A hollow shaft carries torque from a gearcase at the back of a robot's elbow to a reducer at the front. It is slid in from behind. Stations are in mm, forward from the gearcase's rear face.

- Ball bearing 40 × 62 × 12 at 95 to 107, which also locates the shaft.
- Wheel with a 40.02 bore at 65 to 95, keyway 6 wide, key centred at 82.
- Reducer input with a 40 bore at 313 to 375, keyway 6 wide, key centred at 332. It must be held from the front.
- Grease must not pass into the cable room between. The housing offers seal bores of 58 at 107 to 115 and of 62 at 301 to 309; the first seal is in place before the shaft.
- A 25 mm tube turns inside.
- Nothing may reach behind 65 or ahead of 388.
- 17 N m peak, 2,100 rpm, 300 a year.

Torque hardly matters here: 17 N m in a 40 mm tube with a 28 mm bore is about 2 MPa of shear. The bore clears the inner tube by 1.5 mm all round, and 2.5 mm of wall remains under the 3.5 mm key seats.

I turn it from hollow C45 bar, 317 mm long. The end under wheel and bearing is ground 0.01 mm over size; ahead of the collar it is 0.03 mm under, so the reducer slides on.

A 45 mm collar ahead of the journal does two jobs. It is the bearing's shoulder, and the first seal runs on it. Since that seal's lip is larger than 40 mm, the front key seat and groove pass through without cutting it. A cone then leads the collar into the lip.

The front seal runs on the plain 40 mm surface and goes on over a tapered end. Both tracks are induction-hardened and ground. A circlip groove at 375.5 mm, with a picked shim, holds the reducer's input.

The model, in CadQuery:

```python
"""J4 shaft."""

import cadquery as cq

LEAD = 0.5  # lead-in chamfer of seats and shafts
PLAY = 0.03  # off the diameter of a spigot or a sliding shaft
TIGHT = 0.01  # on the diameter: one ring of a bearing is pressed by so much, and the other slides with as much play
SHIM = 0.5  # picked in steps of 0.1: behind a bevel gear it sets the mesh, and at a circlip it takes up the scatter of the lengths

J4_REDUCER_INPUT_END = 40
CIRCLIP_40_D, CIRCLIP_40_GROOVE, CIRCLIP_40_SLOT = 40, 37.5, 1.85  # DIN 471
GEARCASE_X = -80
J4_SEAT = 255
J4_SHAFT_D = 40
KEY_WIDTH, KEY_HEIGHT, KEY_LENGTH, KEY_SUNK = 6, 6, 20, 3.5  # DIN 6885 A
J4_REAR_KEY_Z = 82
GEARCASE_SEAL_D = 45
SHAFT_CONE = 2.5  # off the diameter of a shaft's end that passes a seal; keyseats and grooves are taped over for that
J4_FRONT_KEY_Z = 332
J4_CLIP_Z = J4_SEAT + J4_REDUCER_INPUT_END + SHIM - GEARCASE_X  # a shim and a circlip ahead of the reducer's input keep the shaft's bearing on its shoulder
J4_SHAFT_REAR, J4_SHAFT_FRONT = 67, 384
J4_SHAFT_BORE = 28

journal = (J4_SHAFT_D + TIGHT) / 2
collar = GEARCASE_SEAL_D / 2
sliding = (J4_SHAFT_D - PLAY) / 2
bore = J4_SHAFT_BORE / 2

# journal and collar; a cone leads the collar into the gearcase's seal
shaft = (
    cq.Workplane("XZ")
    .polyline([
        (journal - LEAD, J4_SHAFT_REAR),
        (journal, J4_SHAFT_REAR + LEAD),
        (journal, 107),
        (collar - LEAD, 107),
        (collar, 107 + LEAD),
        (collar, 115 - LEAD),
        (sliding, 121),
        (sliding, J4_SHAFT_FRONT - SHAFT_CONE),
        ((J4_SHAFT_D - SHAFT_CONE) / 2, J4_SHAFT_FRONT),
        (bore + LEAD, J4_SHAFT_FRONT),
        (bore, J4_SHAFT_FRONT - LEAD),
        (bore, J4_SHAFT_REAR + LEAD),
        (bore + LEAD, J4_SHAFT_REAR),
    ])
    .close()
    .revolve(360, (0, 0), (0, 1))
)

# circlip groove
groove = (
    cq.Workplane("XY", origin=(0, 0, J4_CLIP_Z))
    .circle(CIRCLIP_40_D - CIRCLIP_40_GROOVE / 2)
    .circle(CIRCLIP_40_GROOVE / 2)
    .extrude(CIRCLIP_40_SLOT)
)
shaft = shaft.cut(groove)

# keyseats on the +x side
keyseats = (
    cq.Workplane("YZ", origin=(J4_SHAFT_D / 2 - KEY_SUNK, 0, 0))
    .pushPoints([(0, J4_REAR_KEY_Z), (0, J4_FRONT_KEY_Z)])
    .slot2D(KEY_LENGTH, KEY_WIDTH, 90)
    .extrude(KEY_HEIGHT)
)
shaft = shaft.cut(keyseats)

result = shaft
```
